When a toy quadcopter flies into a wall, something must touch it before the propeller does. Design that piece for one corner of the craft.

Take the rotor's axis as the origin, x pointing away from the craft's middle and z from the floor. The propeller sweeps a radius of 67.5 mm. Its blades are lowest at z = 97.9, 20 mm from the axis, and their tips run at z = 103 to 105. Its hub, 5 mm across, reaches down to z = 90.5. Walls can come from any direction within 45° either side of x.

The body's end gives a step at z = 80.8 with two 1.7 mm holes at x = 5.5, y = ±8.05, and a 4 mm boss at x = 12.7, y = 0, with its top at z = 82 and a hole for a 1.4 mm screw from above. Just inward of the step the body rises to z = 86 in the middle and rounds off to about 84.8 at y = ±7.8, and it juts out between the two holes as a wedge that narrows from y = ±7.4 at x = 3.2 to y = ±1 at x = 10.1. The shipping carton allows 95 mm from the axis toward either neighbouring side of the craft. Every gram costs flight time, and owners replace this piece themselves. Yearly need: 1,200,000.

A wall only reaches the outward quarter of the rotor, so the guard is a rail over 86° rather than a ring. The rail's outer edge lies 77.5 mm from the axis, 10 mm beyond the blade tips. Its ends hook inward on a 6 mm radius so that they don't catch.

Three spokes carry the rail. They run low, at z = 85 to 89, and climb only toward the rail, which leaves about 7 mm under the blades at the tightest point. The rail is an oval of 2.4 x 2.6 mm, and the spokes are mostly 2 to 2.7 mm wide.

Moulded polypropylene gives way in a knock and springs back. At the root a V-shaped yoke stands on the step. Two 1.5 mm pegs plug into its holes and take the twist, so one upright screw through the eye at x = 12.7 is enough. The owner undoes that screw to change the guard.

The part in CadQuery (millimetres):

```python
"""Guard."""

import math
import cadquery as cq

PITCH = 160
REACH = PITCH / math.sqrt(2)
DRAFT = 1.0
STEP_Z = 80.8
TIP_X = 125.8
CLEAR_D = 1.6
RAIL_R, RAIL_Z, RAIL_SIZE, RAIL_SPAN, HOOK_R, HOOK_TURN = 76.3, 98.4, (2.4, 2.6), 43, 6, 50
SPOKE_ROOT, SPOKE_ANGLE = (1.8, 7.8), 35.5
KNUCKLE_Z, KNUCKLE_D, KNUCKLE_L = 86.7, 2.6, 4.0  # the knob across each side spoke's root
SIDE_SPOKE = [(8, 86.3, 2.5, 1.2, 1.1), (20, 85.8, 2.7, 1.3, 1.3), (36, 85.3, 2.6, 1.3, 1.3), (49, 85.8, 2.5, 1.2, 1.2), (59, 88.3, 2.3, 1.1, 1.1), (67, 92.9, 2.1, 1.0, 1.0), (72.5, 96.9, 2.0, 0.9, 0.9), (RAIL_R, RAIL_Z, 1.9, 0.9, 0.9)]
MID_SPOKE = [(13.6, 85.2, 2.2, 2.2, 2.9), (22, 85.9, 2.1, 2.1, 2.6), (33, 86.9, 2.0, 1.9, 2.0), (44, 87.6, 2.1, 1.6, 1.6), (54, 88.6, 2.2, 1.3, 1.3), (62, 91.7, 2.2, 1.1, 1.1), (68, 95.4, 2.1, 1.0, 1.0), (72.5, 97.6, 2.0, 0.9, 0.9), (RAIL_R, RAIL_Z, 1.9, 0.9, 0.9)]
YOKE_END, YOKE_W, YOKE_Z, EYE_D, EYE_TOP = (4.9, 8.7), 2.2, (82.0, 86.6), 3.9, 87.8
GUARD_PEG, GUARD_PEG_D, GUARD_PEG_Z, GUARD_FOOT = (5.5, 8.05), 1.5, 79.6, 3.0


def tan(degrees):
    return math.tan(math.radians(degrees))


def way(bearing):
    """A unit vector from its bearing in plan."""
    return cq.Vector(math.cos(math.radians(bearing)), math.sin(math.radians(bearing)), 0)


def pin(x, y, root, tip, d):
    """An upright pin or boss: d across at its tip, wider toward its root."""
    length = abs(tip - root)
    cone = cq.Solid.makeCone(d / 2 + length * tan(DRAFT), d / 2, length, cq.Vector(x, y, root), cq.Vector(0, 0, tip - root))
    return cq.Workplane(obj=cone)


def eased(rows, steps):
    """The rows, with more between them on a smooth curve."""
    before = [2 * a - b for a, b in zip(rows[0], rows[1])]
    after = [2 * a - b for a, b in zip(rows[-1], rows[-2])]
    run, out = [before, *rows, after], []
    for four in zip(run, run[1:], run[2:], run[3:]):
        for t in (k / steps for k in range(steps)):
            out.append(tuple(b + t * (c - a + t * (2 * a - 5 * b + 4 * c - d + t * (3 * (b - c) + d - a))) / 2 for a, b, c, d in zip(*four)))
    return [*out, tuple(rows[-1])]


def oval(centre, across, above, below, full):
    """A closed section: centre to its widest point (across), to its top (above) and to its bottom (below)."""
    edges = []
    for high in (above, below):
        top = centre + high
        for side in (across, across * -1):
            edges.append(cq.Edge.makeBezier([centre + side, centre + side + high * full, top + side * full, top]))
    return cq.Wire.assembleEdges(edges)


def spoke(rows, root, end):
    """A spoke that runs straight in plan from root to end and rises as its rows say."""
    root = cq.Vector(*root, 0)
    run = (end - root).normalized()
    rows, sections = eased(rows, 2), []
    for k, (r, z, width, above, below) in enumerate(rows):
        a, b = rows[max(k - 1, 0)], rows[min(k + 1, len(rows) - 1)]
        steep = math.hypot(1, (b[1] - a[1]) / (b[0] - a[0]))
        along = math.sqrt(r * r - root.cross(run).Length ** 2) - root.dot(run)
        sections.append(
            oval(
                root + run * along + cq.Vector(0, 0, z),
                cq.Vector(-run.y, run.x, 0) * (width / 2),
                cq.Vector(0, 0, above * steep),
                cq.Vector(0, 0, -below * steep),
                0.62,
            )
        )
    return cq.Workplane(obj=cq.Solid.makeLoft(sections))


def hook(bearing, hand):
    """A point on the hook at one end of the rail's path."""
    point = way(RAIL_SPAN) * (RAIL_R - HOOK_R) + way(bearing) * HOOK_R
    return point.x, hand * point.y


eye = TIP_X - REACH
hook_end = RAIL_SPAN + HOOK_TURN
hook_mid = RAIL_SPAN + HOOK_TURN / 2
path = (
    cq.Workplane("XY", origin=(0, 0, RAIL_Z))
    .moveTo(*hook(hook_end, -1))
    .threePointArc(hook(hook_mid, -1), hook(RAIL_SPAN, -1))
    .threePointArc((RAIL_R, 0), hook(RAIL_SPAN, 1))
    .threePointArc(hook(hook_mid, 1), hook(hook_end, 1))
    .wire()
)
rail = (
    cq.Workplane(cq.Plane(origin=(*hook(hook_end, -1), RAIL_Z), xDir=(0, 0, 1), normal=way(90 - hook_end)))
    .ellipse(RAIL_SIZE[1] / 2, RAIL_SIZE[0] / 2)
    .sweep(path)
    .faces("%PLANE")
    .edges()
    .fillet(0.9)
)
side = spoke(SIDE_SPOKE, SPOKE_ROOT, way(SPOKE_ANGLE) * RAIL_R)
middle = spoke(MID_SPOKE, (0, 0), cq.Vector(RAIL_R, 0, 0))
knuckle = (
    cq.Workplane(cq.Plane(origin=(*SPOKE_ROOT, KNUCKLE_Z), xDir=(0, 0, 1), normal=way(SPOKE_ANGLE + 90)))
    .workplane(offset=-KNUCKLE_L / 2)
    .circle(KNUCKLE_D / 2)
    .extrude(KNUCKLE_L)
    .edges("%CIRCLE")
    .fillet(0.9)
)

bar = cq.Vector(*YOKE_END, 0) - cq.Vector(eye, 0, 0)
bar_angle = math.degrees(math.atan2(bar.y, bar.x))
yoke = (
    cq.Workplane("XY", origin=(eye + bar.x / 2, bar.y / 2, YOKE_Z[0]))
    .slot2D(bar.Length + YOKE_W - 0.15, YOKE_W - 0.15, bar_angle)
    .extrude(YOKE_Z[1] - YOKE_Z[0], taper=-DRAFT)
    .faces(">Z")
    .edges()
    .fillet(0.5)
)
# A foot that stands on the pod's step, and a peg that plugs into it
foot_at = cq.Vector(*YOKE_END, STEP_Z) - bar.normalized() * (GUARD_FOOT / 2)
foot = (
    cq.Workplane("XY", origin=foot_at.toTuple())
    .slot2D(GUARD_FOOT + YOKE_W - 0.3, YOKE_W - 0.3, bar_angle)
    .extrude(YOKE_Z[0] - STEP_Z)
)
yoke = yoke.union(foot).union(pin(*GUARD_PEG, STEP_Z, GUARD_PEG_Z, GUARD_PEG_D))

bore = (
    cq.Workplane("XY", origin=(eye, 0, YOKE_Z[0] - 1))
    .circle(CLEAR_D / 2)
    .extrude(EYE_TOP - YOKE_Z[0] + 2)
)
guard = (
    pin(eye, 0, EYE_TOP, YOKE_Z[0], EYE_D - 0.2)
    .union(yoke.add(yoke.mirror("XZ")))
    .union(side.add(side.mirror("XZ")).add(middle))
    .union(rail.add(knuckle).add(knuckle.mirror("XZ")))
    .cut(bore)
)

result = guard
```
